A router's moving parts end their travel at polyurethane buffers, and one kind of piece must carry them at six places: 1,800 a year. The datum is the middle of a line of two M8 threads, 24 mm apart along the travel, on a flat face; mostly they are T-nuts in a slot, clamped to 15 kN each. The buffer is 20 mm across, with an M6 stud 10 mm long. Its axis lies 25 mm to one side of the screw line and 11 mm off the face, and it may point either way along the travel. At four places a ledge runs 16 mm from the screw line on the other side. A plate passes 27 mm off the face. The buffer pushes with up to 3.5 kN.

Along a slot only friction resists the straight push: 2 x 15 kN x 0.15 = 4.5 kN against the buffer's 3.5 kN.

The push also acts 25 mm off the screw line and turns the block with 88 N m, or 3.7 kN at each screw. That beats friction, so the block can turn slightly until the screws bear in their holes; this is to be tested. Where there is a ledge, the block's top, 16 mm above the screws, leans on it.

I saw it from 6061 flat bar and mill it to 45 x 51 x 18 mm; a plain block needs no casting tool. Counterbores 8.5 mm deep sink the M8 heads, so the passing plate has 9 mm of room, and leave 9.5 mm of metal under them. Each end has an M6 thread 12 mm deep at the buffer's place. One part thus serves both directions, and the two holes, drilled 15 mm deep, do not meet in 45 mm.

The part in CadQuery (millimetres):

```python
"""Stop block. Its origin lies between its screws; either end takes a buffer."""

import cadquery as cq

CELL = 38  # slot pitch
LEDGE = 3
STOP_L, STOP_H, STOP_T, STOP_SCREWS = 45, 51, 18, 24
POST_DROP = 25
BUFFER_STUD = 10
BUFFER_UP = 11
SIDES = (-1, 1)
PITCH = {3: 0.5, 4: 0.7, 5: 0.8, 6: 1, 8: 1.25, 12: 1.75}
CLEAR = {3: 3.4, 4: 4.5, 5: 5.5, 6: 6.6, 8: 9, 12: 13.5}
STOP_SEAT = (15, 8.5)


def blind_thread(end, d, depth):
    drill = round(d - PITCH[d], 1)
    thread = end.circle(d / 2).extrude(depth)
    return thread.union(end.circle(drill / 2).extrude(depth + 3 * PITCH[d]))


STOP_TOP = CELL / 2 - LEDGE

stop = (
    cq.Workplane("XY", origin=(0, STOP_TOP - STOP_H, 0))
    .box(STOP_L, STOP_H, STOP_T, centered=(True, False, False))
    .faces(">Z")
    .workplane(origin=(0, 0, STOP_T))
    .rarray(STOP_SCREWS, 1, 2, 1)
    .cboreHole(CLEAR[8], STOP_SEAT[0], STOP_SEAT[1])
)
for s in SIDES:
    end = cq.Workplane(
        cq.Plane(origin=(s * STOP_L / 2, -POST_DROP, BUFFER_UP), xDir=(0, 1, 0), normal=(-s, 0, 0))
    )
    stop = stop.cut(blind_thread(end, 6, BUFFER_STUD + 2))

result = stop
```
